The forearm of a robot is a tube that rolls about its own axis, and this wheel drives it with up to 68 Nm. Take the rear face of the tube's rear bearing as zero, rearward positive. That bearing's inner ring is 80 mm in the bore and about 86 mm outside, and has to be clamped. The tube ends at -0.8 with a 50.00 mm bore, eight M5 threads on a 64 mm circle and a 6 mm pin between two of them. The driving pinion has 13 teeth of module 1.25, shifted +0.4, at 5 to 19 mm on an axis 68.125 mm away. Another gear sweeps past behind, from 20 mm on, to within 22.5 mm of the axis. A 40 mm lip seal sits at 31 to 38 mm. A 24 mm shaft runs through the middle in a 6804 bearing (20 x 32 x 7 mm) at 39 to 46 mm, which slides about 0.1 mm as the tube warms. We need 600 a year.

One piece does four jobs here: gear, clamp, seal track and bearing seat. The centre distance gives 96 teeth, shifted -0.4 to suit the pinion. They are 12 mm wide.

An 86 mm face lands on the bearing's inner ring. Because the tube stops 0.8 mm short, the eight M5 screws pull on the ring and not on the tube. Their heads are sunk below the rim, clear of the gear behind. A 50.03 mm spigot centres the wheel, and a blind hole takes the pin.

The hub is 40 mm across, ground for the seal, and stays 2.5 mm inside the passing gear. Its bore is 26 mm round the shaft. The rear seat is 32.01 mm, a sliding fit, and is cut 8 mm deep for the 7 mm bearing, which leaves 1 mm to slide in.

The hub enters the seal from the front, against the lip. A 0.5 mm chamfer would still be 39 mm across at its small end, and can fold or cut the lip. So the hub's rear end has a smooth lead-in 3 mm long, from 40 down to 37 mm across. It starts 5 mm behind the seal, and leaves 2.5 mm of wall round the bearing's seat.

The wheel is 16MnCr5, turned, drilled, hobbed, hardened and ground.

The part in CadQuery (millimetres):

```python
"""Roll wheel. z runs rearward along its axis; the brief's zero, the bearing's rear face, is at z = -143."""

import math
import cadquery as cq

PRESS = 0.03  # wheels on shafts
SLIDING_SEAT = 0.01  # H7 or g6, for a bearing's second ring where no anvil reaches it
DIAMOND_HEAD = 6
THINNING, MOST_THINNING = 0.02, 0.03  # of each spur tooth: a share of its module, and the limit
DRILL_POINT = math.tan(math.radians(20))
CLEARANCE = {3: 3.4, 4: 4.5, 5: 5.5, 6: 6.6, 8: 9, 10: 11, 12: 13.5}


def polar(radius, angle):
    return radius * math.cos(math.radians(angle)), radius * math.sin(math.radians(angle))


MODULE, TEETH, SHIFT = 1.25, 96, -0.4
TIP = MODULE * (TEETH + 2 + 2 * SHIFT)
WHEEL_FACE = -143
TUBE_DOWEL = polar(32, 22.5)
DRIVE_SHOULDER, DRIVE_FLOAT = -104, 1  # the outer drive shaft is located in the wrist; its rear bearing slides in the roll wheel as the tube grows, and has this room
ROLL_PLANE = -123
FRONT, GEAR_START, GEAR_END, REAR = WHEEL_FACE - 7, -137, -125, -97
EDGE = 0.5  # lead-in on the outer corners


def half_tooth(radius):
    """Half the angle that a 20 degree involute tooth takes up at a radius."""
    pressure = math.radians(20)
    thinner = min(THINNING * MODULE, MOST_THINNING)
    roll = math.acos(min(1, MODULE * TEETH / 2 * math.cos(pressure) / radius))
    return math.degrees((math.pi / 2 + 2 * SHIFT * math.tan(pressure) - thinner / MODULE) / TEETH + math.tan(pressure) - pressure - math.tan(roll) + roll)


# The turned blank, as a half section (radius, z)
spigot = (50 + PRESS) / 2
seat = (32 + SLIDING_SEAT) / 2
seat_end = DRIVE_SHOULDER - DRIVE_FLOAT
wheel = (
    cq.Workplane("XZ")
    .polyline([
        (13 + EDGE, FRONT), (spigot - EDGE, FRONT), (spigot, FRONT + EDGE),
        (spigot, WHEEL_FACE), (43 - EDGE, WHEEL_FACE), (43, WHEEL_FACE + EDGE),
        (43, GEAR_START), (TIP / 2 - EDGE, GEAR_START), (TIP / 2, GEAR_START + EDGE),
        (TIP / 2, GEAR_END - EDGE), (TIP / 2 - EDGE, GEAR_END), (20, GEAR_END),
        (20, -100), (18.5, REAR),  # the cone at the rear end opens the seal's lip; its edges are polished smooth
        (seat + EDGE, REAR), (seat, REAR - EDGE), (seat, seat_end),
        (13 + EDGE, seat_end), (13, seat_end - EDGE), (13, FRONT + EDGE),
    ])
    .close()
    .revolve(360, (0, 0), (0, 1))
)

# Tube screws, with their heads sunk from the rear
wheel = (
    wheel.copyWorkplane(cq.Workplane("XY", origin=(0, 0, GEAR_END)))
    .polarArray(32, 0, 360, 8)
    .cboreHole(CLEARANCE[5], 10, GEAR_END - (WHEEL_FACE + 12))
)

# For a diamond pin's head: blind, so that the pin is shut in; with a lead-in and the drill's point
r, depth = 3, DIAMOND_HEAD + 0.5
dowel_hole = (
    cq.Workplane("XZ", origin=(*TUBE_DOWEL, WHEEL_FACE))
    .polyline([(0, 0), (r + 0.3, 0), (r, 0.3), (r, depth), (r - 0.1, depth), (r - 0.1, depth + 1), (0, depth + 1 + (r - 0.1) * DRILL_POINT)])
    .close()
    .revolve(360, (0, 0), (0, 1))
)
wheel = wheel.cut(dowel_hole)

# Spur teeth; the first tooth lies on +x
outer = TIP / 2 + 0.05
root = TIP / 2 - 2.25 * MODULE
pitch = 360 / TEETH
# one arc to a flank follows the involute within 0.01
flank = [(r, half_tooth(r)) for r in (root + (outer - root) * (k / 2) ** 1.5 for k in range(3))]
left = [polar(r, a) for r, a in flank]
right = [polar(r, pitch - a) for r, a in flank]
gap = (
    cq.Workplane("XY", origin=(0, 0, WHEEL_FACE))
    .moveTo(*left[0])
    .threePointArc(left[1], left[2])
    .lineTo(*polar(outer + 1, pitch / 2))
    .lineTo(*right[2])
    .threePointArc(right[1], right[0])
    .close()
    .extrude(ROLL_PLANE - WHEEL_FACE)
)
gaps = cq.Workplane("XY").polarArray(0, 0, 360, TEETH).eachpoint(lambda loc: gap.val().moved(loc))
wheel = wheel.cut(gaps, clean=False)

result = wheel
```
